Steam must not creep into a coffee machine's hood where the hot-water outlet passes through a sheet-metal floor. An O-ring lies between that floor and a clamp plate above it; this part sets the distance between them and keeps the ring in place. Datum: the pipe's axis.

- O-ring: silicone, 15 inside, 1.5 cord; squeeze 15 to 25%
- Floor: 14.7 mm hole on the axis
- Two M4 studs at x = ±20, each with a welding collar 5.5 across and 0.8 high
- Clamp plate: 56 × 26 mm, pulled down by nuts on the studs
- Steam and hot water, about 100 °C
- 3,000 a year

The thickness is the whole job. A squeeze of 15 to 25% on a 1.5 mm cord means a gap between 1.13 and 1.28 mm. Sheet of 1.21 mm gives 19%, and tightening the nuts harder can't change it, because metal meets metal. A groove machined into a plate would do the same for more money.

The middle hole is 18.2 mm against the ring's 18 mm outside, so the ring is held from spreading outwards. The outline matches the clamp plate, 56 × 26 with 4 mm corners, to support it right out under the nuts.

At the studs the holes are 6.5 mm. They clear the collars by 0.5 mm all round, and since the collars are lower than the sheet, the clamp plate doesn't ride on them. 304 stainless, laser-cut and tumbled, stands the steam.

CAD program (FreeCAD, mm):

```python
"""Seal spacer."""

import FreeCAD as App
import Part
from FreeCAD import Vector

PLATE_T = 1.21
STUD_COLLAR_D = 5.5
CLAMP_L, CLAMP_W, OUTLET_SEAT = 56, 26, 18.2  # for an O-ring 15 x 1.5
STUDS = [(x, 0) for x in (-20, 20)]
middle = OUTLET_SEAT
ends = STUD_COLLAR_D + 1

plate = Part.makeBox(CLAMP_L, CLAMP_W, PLATE_T, Vector(-CLAMP_L / 2, -CLAMP_W / 2, 0))
corners = [
    e for e in plate.Edges
    if abs(e.Vertexes[0].Z - e.Vertexes[-1].Z) > PLATE_T / 2
]
plate = plate.makeFillet(4, corners)

holes = [Part.makeCylinder(middle / 2, PLATE_T)]
holes += [Part.makeCylinder(ends / 2, PLATE_T, Vector(x, y, 0)) for x, y in STUDS]

result = plate.cut(holes)
Part.show(result)
```
